The folding propeller on our drone has two blades, each turning on an M4 bolt that screws into the hub below. The bolts are 48 mm apart, on either side of the shaft. Held only from below, they would bend, so I want a piece across the top that supports both.

It rests on two steel sleeves, 7 mm across, round the bolts, and on the hub's centre post, 20 x 17 mm, all level. An 18 mm friction washer on each blade root, 21 mm across, bears on its underside. The bolt heads are 7 mm across and sit on top, with 5 mm of the bolt's length to spare for this piece. At 6,300 rpm each blade pulls outward with 1.75 kN; count on half of that up here. Outdoors, with grit and spray. 30,000 a year.

The two blades pull against each other, so the strap is a tension link with 875 N in it, cycled mainly by starting and stopping. 6061-T6 is light, which counts on a rotor, and forging gives a sound grain and the finished shape at 30,000 a year.

The outline is a 21 mm wide slot shape about the two bolts, so it covers the washers and blade roots. The plate is 3 mm thick, with a 12 mm wide rib 2 mm high along the top. That uses the 5 mm under the bolt heads and leaves the edges thin. At a bolt hole about 64 mm² remain, or 14 MPa on average, which leaves plenty for fatigue round the hole.

The flanks lean 6 degrees on the plate and 20 on the rib, so that it leaves the die. At a sharp foot the metal can fold, and it won't fill sharp edges. So there are radii, 1 mm along the foot of the rib and 0.5 mm on the upper edges of plate and rib, which still leaves the bolt heads a flat seat, 9.8 mm wide. The 4.2 mm holes are drilled in a jig, close to the bolts, and the strap is anodised.

The part in build123d (millimetres):

```python
"""Hub strap."""

from build123d import *

BLADE_PIVOT = 24
ROOT_D = 21
BLADE_SLEEVE = (4.2, 7, 8)  # bore, diameter, length: the bolt clamps it, and the blade pulls on it with 1.8 kN at full speed
STRAP_T, STRAP_RIB = 3, 2
FOOT_R, EDGE_R = 1, 0.5  # forged radii: along the foot of the rib, and on the upper edges of plate and rib


def level(z):
    return Plane.XY.offset(z)


with BuildPart() as strap:
    with BuildSketch():
        SlotCenterToCenter(2 * BLADE_PIVOT, ROOT_D)
    extrude(amount=STRAP_T, taper=6)
    fillet(strap.edges().group_by(Axis.Z)[-1], EDGE_R)
    with BuildSketch(level(STRAP_T)):
        SlotCenterToCenter(2 * BLADE_PIVOT, 12)
    extrude(amount=STRAP_RIB, taper=20)
    fillet(strap.edges().group_by(Axis.Z)[-1], EDGE_R)
    plate_top = strap.faces().filter_by(Axis.Z).sort_by(Axis.Z)[1]
    fillet(plate_top.inner_wires()[0].edges(), FOOT_R)
    with GridLocations(2 * BLADE_PIVOT, 0, 2, 1):
        Hole(BLADE_SLEEVE[0] / 2)

result = strap.part
```
